A robot car's wheel is driven at 200 rpm, with up to 0.08 N m, by the last shaft of a gearbox moulded in plastic. From the gearbox's inner face in mm, this shaft turns in a case bore from 0 to 5.05 and a 6.3 bore from 13.95 to 16, carries a loose gear between 5.15 and 10.9 on the way, and is driven by a 12-tooth acetal pinion (module 0.5, 20°, shifted out 0.3 module) 11.25 ahead of it, from 10.45 to 13.85; the inner bore and the loose gear's bore follow one taper, 4 wide at 11 and narrowing 0.6° a side toward 0. The wheel's socket, for a 5.4 round with flats 3.7 apart, reaches from 16.8 to 25, its tyre puts 1.2 N on the shaft about 10 outside the outer bearing, and 6,000 shafts are used a year.

Gear, both journals and wheel seat are moulded as one nylon piece, so no joint between them has to carry the 0.08 N m.

The 11.25 centre distance at module 0.5 leaves 45 − 12 = 33 teeth, on a wheel 2.6 thick. The tail is 3.9 at the gear and tapers 0.6° a side, which lets it leave the mould and keeps 0.1 play in both bores. It ends 0.3 short of the gearbox's face.

An 8.6 collar rises to 13.85 and takes end thrust against the case, so the teeth never rub there. The 6.2 journal follows.

The wheel seat is 8.6 long from the journal's end at 16.4, with parallel flats and drafted rounds. Twisting it with 80 N mm gives about 5 MPa. A 1.8 core hole, 13 deep, thins the thick end, which would otherwise sink as it cools. Chamfers lead the shaft into its bores and the wheel.

The model, in build123d:

```python
"""Output shaft."""

import math
from build123d import *

PIN_DRAFT = 0.6
MODULE, PRESSURE_ANGLE, BACKLASH, DEDENDUM, ROOT_FLARE = 0.5, 20, 0.13, 1.35, 0.1
STAGES = [(9, 23, 0.4), (11, 34, 0.4), (14, 31, 0.25), (12, 33, 0.3)]  # pinion, wheel, profile shift
TOWARD = (0, 0, 180, 0)  # the way from each pinion to its wheel
LEAD_IN = 0.3
OUTPUT_Z = (11, 13.6, 13.85)
TAIL_D, JOURNAL_D, SHAFT_CORE_D, SHAFT_CORE_L = 3.9, 6.2, 1.8, 13
SHAFT_D, SHAFT_FLAT, SHAFT_L = 5.4, 3.7, 9  # double-flat shaft of TT and BO gear motors
BOX_T = 16
UP = (Align.CENTER, Align.CENTER, Align.MIN)
DOWN = (Align.CENTER, Align.CENTER, Align.MAX)
SIDES = (-1, 1)  # left, right


def polar(r, degrees):
    return r * math.cos(math.radians(degrees)), r * math.sin(math.radians(degrees))


def drafted(d, length, align):
    """A pin or cored hole that is d wide at its root and narrows along its length, away from its place."""
    ends = (d / 2, d / 2 - length * math.tan(math.radians(PIN_DRAFT)))
    with BuildPart() as pin:
        Cone(*(ends if align == UP else ends[::-1]), length, align=align)
    return pin.part


def double_flat(length, less=0.0):
    """The shaft's end from its shoulder: parallel flats, drafted rounds."""
    with BuildPart() as end:
        add(drafted(SHAFT_D - less, length, UP))
        Box(2 * SHAFT_D, SHAFT_FLAT - less, length, align=UP, mode=Mode.INTERSECT)
    return end.part


def teeth(count, shift, phase):
    """Involute outline with a tooth at the angle phase; pinions under 12 teeth have shortened tips, and the wheels' teeth widen at the root."""
    angle, pitch = math.radians(PRESSURE_ANGLE), MODULE * count / 2
    base, root = pitch * math.cos(angle), pitch - MODULE * (DEDENDUM - shift)
    tip = pitch + MODULE * ((0.9 if count < 12 else 1) + shift)
    thick = MODULE * (math.pi / 2 + 2 * shift * math.tan(angle)) - BACKLASH / 2
    involute = lambda a: math.tan(a) - a
    half = lambda r: math.degrees(thick / (2 * pitch) + involute(angle) - involute(math.acos(min(base / r, 1))))
    start = max(base, root)
    foot = half(start) + (math.degrees(ROOT_FLARE / root) if shift < 0 and root < base else 0)
    with BuildSketch() as outline:
        with BuildLine():
            for k in range(count):
                at, step = phase + k * 360 / count, 360 / count
                for s in SIDES:
                    ThreePointArc(*[polar(r, at + s * half(r)) for r in (start, (start + tip) / 2, tip)])
                    if root < base:
                        Line(polar(root, at + s * foot), polar(base, at + s * half(base)))
                ThreePointArc(polar(tip, at - half(tip)), polar(tip, at), polar(tip, at + half(tip)))
                ThreePointArc(polar(root, at + foot), polar(root, at + step / 2), polar(root, at + step - foot))
        make_face()
    return outline.sketch


def driven_teeth(stage):
    _, count, shift = STAGES[stage]
    return teeth(count, -shift, TOWARD[stage] + 180 + 180 / count)


with BuildPart() as shaft:
    with BuildSketch(Plane.XY.offset(OUTPUT_Z[0])):
        add(driven_teeth(3))
    extrude(amount=OUTPUT_Z[1] - OUTPUT_Z[0])
    with Locations((0, 0, OUTPUT_Z[0])):
        add(drafted(TAIL_D, OUTPUT_Z[0] - 0.3, DOWN))
        Cylinder(JOURNAL_D / 2 + 1.2, OUTPUT_Z[2] - OUTPUT_Z[0], align=UP)  # thrust collar
    with Locations((0, 0, OUTPUT_Z[2])):
        add(drafted(JOURNAL_D, BOX_T + 0.4 - OUTPUT_Z[2], UP))
    chamfer(shaft.faces().sort_by(Axis.Z)[-1].edges(), LEAD_IN)
    with Locations((0, 0, BOX_T)):
        add(double_flat(SHAFT_L))
    chamfer(shaft.faces().sort_by(Axis.Z)[-1].edges() + shaft.faces().sort_by(Axis.Z)[0].edges(), 0.3)
    with Locations((0, 0, BOX_T + SHAFT_L)):
        add(drafted(SHAFT_CORE_D, SHAFT_CORE_L, DOWN), mode=Mode.SUBTRACT)

result = shaft.part
```
